Hanging a ball screw and its motor from the top of a vertical axis is this plate's job. Datum: its underside, over the rear face of a 10 mm back plate, x rearward, y sideways. The back plate has M5 at x −5, y −28, −6 and 24, and 5 mm dowels at y ±15. The screw stands at (−26.5, 15) in two bearings 22 mm across and 7 wide, with 180 N peak thrust and M3 on a 24 mm square for their retainer. The 42 mm motor (M3 on 31 square, pilot 22, shaft 24 long) hangs behind at y 0, with belt centres of 54 mm and pulleys from z 23 up. Covers lie at y ±36.8 and x −48.8, a hood needs M3 posts at (−44, −30) and (70, ±12), a cable chain M3 at x 55 and 69, y −24, and a buffer M4 below at (−32, −21). The covers' M3 screws enter at x −13, z 9 on both sides and at y ±20, z 8 in front. A home sensor on the side at y 36.8 needs M3 at x −37.5 and −30.5, z 7, and its lead a 6 mm hole through the plate at (62.5, 3). A guide block at x −22 to −12, y −34 to −8 may overrun the underside by 4 mm. Quantity: 300 yearly.

Bearings, motor and hood share one block, milled from 6061 and 16 mm thick, so that the belt centres stay in one plane.

The bearing bore is 13.7 mm deep for 14 mm of bearings. The outer rings stand 0.3 mm proud, and the retainer clamps them instead of the plate. A ledge 2.3 mm thick carries the thrust: 180 / (π × 22 × 2.3) = 1.1 MPa in shear.

A pocket 10 mm deep lifts the motor. Without it the shaft would reach only 1 mm into its pulley; with it, 11. The remaining 6 mm floor has slots that let the motor slide 3 mm to tighten the belt.

Thrust in front of the back plate tips the block. When it pulls down, the block turns on the back plate's front edge, and the three M5 screws share 180 × 16.5 / 5 = 594 N. When it pushes up, as when the head meets something below, the block turns on the rear edge, and they share 180 × 26.5 / 5 = 954 N. One dowel hole is round and the other a slot. A 5 mm relief underneath clears the guide block.

CAD program (build123d, mm):

```python
"""Z top plate. Heights count from the back plate's lower edge, so the underside, the brief's z 0, lies at z 218."""

import math
from build123d import *

UP = (0, 0, 1)
DOWN = (0, 0, -1)
BACK = (1, 0, 0)
LEFT = (0, 1, 0)
RIGHT = (0, -1, 0)
BOTH = (1, -1)
CUT = Mode.SUBTRACT
PITCH = {3: 0.5, 4: 0.7, 5: 0.8, 6: 1, 8: 1.25}  # ISO 261
CLEARANCE = {3: 3.4, 4: 4.5, 5: 5.5, 6: 6.6, 8: 9}  # ISO 273
COUNTERBORE = {3: 6.5, 4: 8, 5: 10, 6: 11}
DRILL_POINT, LEAD_IN = 118, 0.3
DOWEL_SLIP = 5.03
LIGHT = 1.2
THIN = 1


def grid(xs, ys):
    return [(x, y) for x in xs for y in ys]


def about(width, middle=0):
    return middle - width / 2, middle + width / 2


BELT_PITCH = 3
TEETH = 20
NEMA17 = dict(side=42.3, long=60, pitch=31, pilot=22, boss=2, shaft=5, out=24)
BEARING_708 = (8, 12, 22, 7)
SENSOR_HOLES = grid([7], about(7))
CHAIN_X = 580
Z_BACK = 518
Z_W = 76
Z_DEEP = 50
Z_IN, Z_FRONT = Z_W - 2 * LIGHT, LIGHT - Z_DEEP
Z_PLATE_T = 10
Z_TOP = (218, 234)
Z_TOP_SCREWS = (-28, -6, 24)
Z_TOP_DOWELS = grid([-Z_PLATE_T / 2], (15, -15))
Z_RAIL_SEAT = 1 - Z_PLATE_T
Z_RAIL_Y = -21
Z_CHEEK_X = (-60, -34.5)
SCREW_AT = (-26.5, 15)
Z_BUFFER = (-32, Z_RAIL_Y)
RETAINER_PITCH = 24
RETAINER_Z = Z_TOP[1] + 0.3
SCREW_SHOULDER = RETAINER_Z - 2 * BEARING_708[3]
Z_BELT = 168
Z_CENTRES = (Z_BELT - BELT_PITCH * TEETH) / 2
Z_BELT_ANGLE = -math.degrees(math.asin(SCREW_AT[1] / Z_CENTRES))
Z_MOTOR_X, Z_MOTOR_SEAT = SCREW_AT[0] + Z_CENTRES * math.cos(math.radians(Z_BELT_ANGLE)), 228
HOOD_X = (-59, 80)
GLAND_PITCH = 24
HOOD_POSTS = [(-44, -30), *grid([70], about(GLAND_PITCH))]
Z_LEAD_HOLE = (62.5, 3)
Z_SIDE_SCREWS = [(-27, 4.5), (-5, 13), (-5, 120), (-13, 227)]
Z_BROW_SCREWS = grid(about(40), [226])
CHAIN_SCREWS = grid(about(14, CHAIN_X - Z_BACK), [-24])


def block(x, y, z, mode=Mode.ADD):
    with Locations((min(x), min(y), min(z))):
        Box(abs(x[1] - x[0]), abs(y[1] - y[0]), abs(z[1] - z[0]), align=Align.MIN, mode=mode)


def prism(sketch, axis, span, mode=Mode.ADD):
    """A sketch in (y, z), (x, z) or (x, y), extruded over a span of the third axis."""
    plane, way = {"x": (Plane.YZ.offset(span[0]), BACK), "y": (Plane.XZ.offset(-span[0]), LEFT), "z": (Plane.XY.offset(span[0]), UP)}[axis]
    extrude(plane * sketch, span[1] - span[0], dir=way, mode=mode)


def outline(*corners):
    """A closed outline; a corner's third number is its radius."""
    ring = [c[:2] for c in corners]
    if sum(a[0] * b[1] - a[1] * b[0] for a, b in zip(ring, ring[1:] + ring[:1])) < 0:
        ring.reverse()
    with BuildSketch() as s:
        Polygon(*ring, align=None)
        for x, y, radius in [c for c in corners if len(c) > 2 and c[2]]:
            fillet(s.vertices().sort_by_distance((x, y, 0))[0], radius)
    return s.sketch


def patch(x, y, radius=0):
    return outline((x[0], y[0], radius), (x[1], y[0], radius), (x[1], y[1], radius), (x[0], y[1], radius))


def on_x(x, points):
    return [(x, y, z) for y, z in points]


def on_y(y, points):
    return [(x, y, z) for x, z in points]


def on_z(z, points):
    return [(x, y, z) for x, y in points]


def around(centres, offsets):
    return [(x + u, y + v) for x, y in centres for u, v in offsets]


def drilled(p, d, points, way, depth, blind=False, sink=None, tap=None, ream=False, flat=False):
    """Holes from points along a way, entered in the piece's hole table. sink: (diameter, depth); tap: (size, pitch, depth)."""
    if not hasattr(p, "holes"):
        p.holes, p.blank = [], p.part
    steps = ([sink] if sink else []) + ([(tap[0], tap[2])] if tap else [])
    steps += [(d, depth)] if not steps or steps[-1][1] < depth else []
    section, top = [(0, 0, 0)], 0
    for size, bottom in steps:
        section += [(size / 2, 0, top), (size / 2, 0, bottom)]
        top = bottom
    if ream and d >= 8:
        section[1:2] = [(d / 2 + LEAD_IN, 0, 0), (d / 2, 0, LEAD_IN)]
    point = d / 2 / math.tan(math.radians(DRILL_POINT / 2)) if blind and not flat else 0
    tool = Solid.revolve(Face(Wire.make_polygon(section + [(0, 0, depth + point)])), 360, Axis.Z)
    with Locations(*[Plane(at, z_dir=way) for at in points]):
        add(tool, mode=CUT)
    p.holes += [dict(at=at, way=way, d=d, depth=depth, blind=blind or flat, sink=sink, tap=tap, ream=ream, flat=flat) for at in points]


def tapped(p, size, points, way, depth, blind=True, pitch=None, runout=3):
    pitch = pitch or PITCH[size]
    drilled(p, round(size - pitch + 0.01, 1), points, way, depth + blind * runout * pitch, blind, tap=(size, pitch, depth))


def cleared(p, size, points, way, depth, sink=0):
    drilled(p, CLEARANCE[size], points, way, depth, sink=(COUNTERBORE[size], sink) if sink else None)


def dowel_slot(hole, slot):
    """The second dowel of a pair stands in a slot that points to the first."""
    with BuildSketch() as s:
        with Locations(slot):
            SlotCenterToCenter(2, DOWEL_SLIP, rotation=math.degrees(math.atan2(slot[1] - hole[1], slot[0] - hole[0])))
    return s.sketch


def located(p, points, way, depth=10):
    """Blind holes that slip over the back plate's dowels."""
    drilled(p, DOWEL_SLIP, points, way, depth, blind=True, ream=True)


def finished(p):
    """The piece, with its hole table and its shape before drilling."""
    piece = p.part
    piece.holes, piece.blank = getattr(p, "holes", []), getattr(p, "blank", None)
    return piece


def motor_holes(frame, x=0):
    return grid(about(frame["pitch"], x), about(frame["pitch"]))


def side_taps(p, points):
    for s in BOTH:
        tapped(p, 3, on_y(s * Z_IN / 2, points), (0, -s, 0), 6)


Z_SENSOR = (Z_CHEEK_X[1] + THIN / 2, Z_TOP[0])
Z_SENSOR_SCREWS = [(Z_SENSOR[0] + v, Z_SENSOR[1] + u) for u, v in SENSOR_HOLES]

low, top = Z_TOP
with BuildPart() as p:
    block((Z_FRONT, HOOD_X[1] - 2), about(Z_IN), Z_TOP)
    prism(patch(about(47, Z_MOTOR_X), about(45), 5.5), "z", (low, Z_MOTOR_SEAT), CUT)
    with BuildSketch(Plane.XY.offset(low)):  # the motor slides to tension its belt
        with Locations((Z_MOTOR_X, 0)):
            SlotCenterToCenter(3, NEMA17["pilot"] + 0.2)
        with Locations(*motor_holes(NEMA17, Z_MOTOR_X)):
            SlotCenterToCenter(3, CLEARANCE[3])
    extrude(amount=top - low, mode=CUT)
    prism(patch((Z_RAIL_SEAT - 15, -Z_PLATE_T - 0.5), (-Z_W, -3), 5.5), "z", (low, low + 5), CUT)  # room for the guide block while the buffer gives
    prism(dowel_slot(*Z_TOP_DOWELS), "z", (low, low + 9.5), CUT)
    located(p, on_z(low, Z_TOP_DOWELS[:1]), UP)
    drilled(p, 18, on_z(top, [SCREW_AT]), DOWN, top - low)
    drilled(p, BEARING_708[2], on_z(top, [SCREW_AT]), DOWN, Z_TOP[1] - SCREW_SHOULDER, flat=True, ream=True)
    tapped(p, 3, on_z(top, around([SCREW_AT], grid(about(RETAINER_PITCH), about(RETAINER_PITCH))) + HOOD_POSTS), DOWN, 7)
    cleared(p, 5, on_z(top, grid([-Z_PLATE_T / 2], Z_TOP_SCREWS)), DOWN, top - low, sink=5.5)
    cleared(p, 3, on_z(top, CHAIN_SCREWS), DOWN, top - low, sink=1.5)
    drilled(p, 6, on_z(top, [Z_LEAD_HOLE]), DOWN, top - low)
    tapped(p, 4, on_z(low, [Z_BUFFER]), UP, 7.5)
    tapped(p, 3, on_x(Z_FRONT, Z_BROW_SCREWS), BACK, 5.6, runout=2)
    side_taps(p, Z_SIDE_SCREWS[3:])
    tapped(p, 3, on_y(Z_IN / 2, Z_SENSOR_SCREWS), RIGHT, 5, runout=2)

result = finished(p)
```
